A bathroom cabinet hangs from its wall screws by two identical cross rails. Datum: the rail's centre.

- The cabinet's sides are 344 apart. From each, a 5.8 mm connector bolt stands out at centre height, its ball head centred 22.3 out; a housing 12 across and 9.5 high, centred 24 from the side, draws it in. Dowels of 6 mm stand 17 out, 24 above and below.
- The cabinet's top rests on the upper rail, 35 above centre. A shelf lies 36 below the lower rail's centre.
- Behind it, a 3 mm back lies against the wall.
- Wall screws sit 120 either side of centre and 13.9 above it: 4.2 mm shank, 14 mm flange. They are set first, and their spacing may be 3 mm out.
- One rail may carry 247 N down; each screw pulls 83 N.
- Steam.
- 40,000 a year, two per cabinet.

Since the screws are already in the wall, the rail has to hook over them. Each keyhole has a 24 mm eye, which passes the flange with 5 mm all round, and an 8 mm slot. The slot leaves 3.8 mm beside the shank for drilling error. Even with the shank against one flank, the flange laps the other by 1.1 mm.

The rail is 12 mm MDF, 344 x 70 mm. That height reaches the cabinet's top and clears the shelf by 1 mm. It leaves 19 mm of board above the slots, where the weight hangs.

Two dowels at each end carry the shear, 247 / 4 = 62 N each, and one connector between them pulls the joint shut. Its bore is cut from the front, like the keyholes, and leaves 2.5 mm. The ends are bored in a jig, and the piece is painted against damp.

The model, in CadQuery:

```python
"""Hanging rail. Carries the sides by a cam between two dowels at each end, and hangs by two keyholes"""

import cadquery as cq

CASE_W = 368
T = 12
INNER_W = CASE_W - 2 * T
DOWEL_D = 6
DOWEL_L = 25
DOWEL_IN = 8
HOLE_SPARE = 1  # room under a dowel
CAM_D, CAM_H, CAM_INSET = 12, 9.5, 24  # 12 mm cam connector for thin board
BOLT_HOLE = 6.5
HANGER_H, HANGER_PITCH = 70, 48
WALL_Y = 120
KEY_EYE, KEY_SLOT, KEY_DROP, KEY_Z = 24, 8, 20, -8  # the eye lies just under the middle of a rail
RAIL_KEYS = [(y, KEY_Z) for y in (WALL_Y, -WALL_Y)]


def keyholes(eyes, thickness):
    slots = [(y, z + KEY_DROP / 2) for y, z in eyes]
    return (
        cq.Workplane("YZ")
        .pushPoints(eyes)
        .circle(KEY_EYE / 2)
        .extrude(thickness, both=True)
        .pushPoints(slots)
        .slot2D(KEY_DROP + KEY_SLOT, KEY_SLOT, 90)
        .extrude(thickness, both=True)
    )


rail = cq.Workplane("XY").box(T, INNER_W, HANGER_H).cut(keyholes(RAIL_KEYS, T))

for s in (1, -1):
    end = s * INNER_W / 2
    cam = (
        cq.Workplane("YZ", origin=(-T / 2, end - s * CAM_INSET, 0))
        .circle(CAM_D / 2)
        .extrude(CAM_H)
    )
    # the XZ plane looks toward -Y, so s turns each hole into the rail
    bolt = cq.Workplane("XZ", origin=(0, end, 0)).circle(BOLT_HOLE / 2).extrude(s * CAM_INSET)
    dowels = (
        cq.Workplane("XZ", origin=(0, end, 0))
        .pushPoints([(0, k * HANGER_PITCH / 2) for k in (1, -1)])
        .circle(DOWEL_D / 2)
        .extrude(s * (DOWEL_L - DOWEL_IN + HOLE_SPARE))
    )
    rail = rail.cut(cam).cut(bolt).cut(dowels)

result = rail
```
